- Springy foot behind a sliding belly plate of a snake robot. It must slide forward over the floor and grip when pushed back.
- Datum: the plate's rear lower edge, on the centre line. The plate slopes 2.5 degrees, rear end low.
- Floor contact under load: 44.2 mm behind the datum and 4.3 mm below the plate's underside, measured along and square to the plate.
- Load: 3.6 N. It should spring 2 to 3.5 mm, so that all feet share an uneven floor.
- Plate fixings: four countersunk sleeve nuts, barrel 3.5 mm and head 5.5 mm, 8.5 and 44.5 mm ahead, 41.5 mm either side.
- Two 4.2 mm screw heads stand 0.8 mm below the plate, 22 mm ahead, 18.3 mm left and 30.3 mm right.
- A wire runs round the plate's front and sides, its inner side 50.2 mm ahead and 46.2 mm out.
- Dry floors; 21 a year.

This is a leaf spring and a claw in one sheet. I cut it from 1.5 mm ABS by laser and bend it warm; the laser rules out PVC.

The blank is 91 mm wide, which leaves 0.7 mm to the wire. With a free length of about 49 mm, between plate edge and screw row, the rate is 3 × 2,200 × 25.6/49³ = 1.4 N/mm, so 3.6 N springs it 2.6 mm. A 2 mm sheet would be 2.4 times as stiff and give only 1.1 mm. Bending stress is 3.6 × 44/34 = 4.7 MPa.

The last 7.5 mm turns down to 13 degrees from the floor: a ramp going forward, an edge going back. It is drawn as loaded; free, its root is bent 3.5 degrees further. Rear corners have a 14 mm radius. The nuts are countersunk flush, and two 5 mm holes clear the screw heads.

CAD program (build123d, mm):

```python
"""Belly scale."""

from math import cos, radians, sin
from build123d import *

PITCH = 94
BOARD = 5  # thickness of a side plate, and of the two hangers that the screws 22 mm ahead hold to the belly plate
SKIN = 1
SPINE_IN = 10.5  # inner face of a side plate
SPINE_OUT = SPINE_IN + BOARD
PLATE_END, PLATE_Z, BELLY_TILT = 78, 6.25, 2.5  # the plate's rear lower edge, and its slope
PLATE_L = 53
PLATE_CORNER_R = 3
PLATE_X = -PLATE_L / 2
PLATE_SCREWS = [(PLATE_X + x, y) for x in (-18, 18) for y in (-41.5, 41.5)]
PLATE_SCREW_HOLE = 3.6
SLEEVE_HEAD_D = 5.5
SCALE_SEAT, SCALE_W, SCALE_T, SCALE_CORNER_R = 49.5, 91, 1.5, 14
SCALE_ROOT = 1
SCALE_BEND_R = 16
SCALE_TIP_X = 122  # where the scale meets the ground, under the next plate
CLAW_L, CLAW_SLOPE = 7.5, 13  # a ramp going forward, a biting edge going back
HANGER_PLAY = 0.3
HANGER_SCREW_X = -22
HANGER_HEAD_HOLE = 5
GUIDE_SPACER_L = 12
PLAIN_HANGER_Y = -SPINE_OUT - HANGER_PLAY - BOARD / 2
RACK_HANGER_Y = SPINE_OUT + GUIDE_SPACER_L + HANGER_PLAY + BOARD / 2
X, Y, Z = Vector(1, 0, 0), Vector(0, 1, 0), Vector(0, 0, 1)
FLIP = Rot(180, 0, 0)
BELLY = Pos(PLATE_END, 0, PLATE_Z) * Rot(0, BELLY_TILT, 0)


def box_sketch(x0, x1, y0, y1, radius=0):
    with BuildSketch(mode=Mode.PRIVATE) as sketch:
        with Locations(((x0 + x1) / 2, (y0 + y1) / 2)):
            RectangleRounded(x1 - x0, y1 - y0, radius) if radius else Rectangle(x1 - x0, y1 - y0)
    return sketch.sketch


def holes(places, diameter):
    """Through holes in the part that is being built."""
    with Locations(*places):
        Hole(diameter / 2)


def thickened(faces, inside, depth=SKIN):
    """Sheet with square-cut edges, laid on the side of the faces that looks toward the point inside."""
    shell = Shell(faces)
    face = shell.faces().sort_by(SortBy.AREA)[-1]
    spot = face.position_at(0.5, 0.5)
    return Solid.thicken(shell, depth if face.normal_at(spot).dot(inside - spot) > 0 else -depth)


def prism(sketch, plane, reach=60):
    return extrude(plane * sketch, amount=reach, both=True, mode=Mode.PRIVATE)


HANGER_SCREWS = [(HANGER_SCREW_X, y) for y in (PLAIN_HANGER_Y, RACK_HANGER_Y)]


def scale_line(thickness):
    """A scale's upper face from the side: its front edge, its root, its knee, and its claw, whose lower edge meets the ground."""
    slope = radians(CLAW_SLOPE)
    claw = Vector(SCALE_TIP_X + thickness * sin(slope), 0, thickness * cos(slope))
    knee = claw + Vector(-cos(slope), 0, sin(slope)) * CLAW_L
    return [X * -SCALE_SEAT, X * SCALE_ROOT, *(Plane(BELLY).to_local_coords(point) for point in (knee, claw))]


def scale_blank(thickness):
    """As it is cut and bent, before it is drilled."""
    line = scale_line(thickness)
    with BuildLine(mode=Mode.PRIVATE) as profile:
        FilletPolyline([point - Y * SCALE_W for point in line], radius=SCALE_BEND_R + thickness)
    with BuildSketch(mode=Mode.PRIVATE) as outline:
        add(box_sketch(line[0].X, line[-1].X, -SCALE_W / 2, SCALE_W / 2))
        fillet(outline.vertices().group_by(Axis.X)[-1], SCALE_CORNER_R)
        fillet(outline.vertices().group_by(Axis.X)[0], PLATE_CORNER_R)
    surface = Shell.extrude(profile.wire(), Y * 2 * SCALE_W) & prism(outline.sketch, Plane.XY)
    with BuildPart(mode=Mode.PRIVATE) as blank:
        add(thickened(surface.faces(), -Z * PITCH, thickness))
        holes(HANGER_SCREWS, HANGER_HEAD_HOLE)
    return blank.part


def sleeve_places(thickness):
    return [Pos(x, y, -thickness) for x, y in PLATE_SCREWS]


thickness = SCALE_T

with BuildPart() as leaf:
    add(scale_blank(thickness))
    with Locations([place * FLIP for place in sleeve_places(thickness)]):
        CounterSinkHole(PLATE_SCREW_HOLE / 2, SLEEVE_HEAD_D / 2, counter_sink_angle=90)

result = leaf.part
```
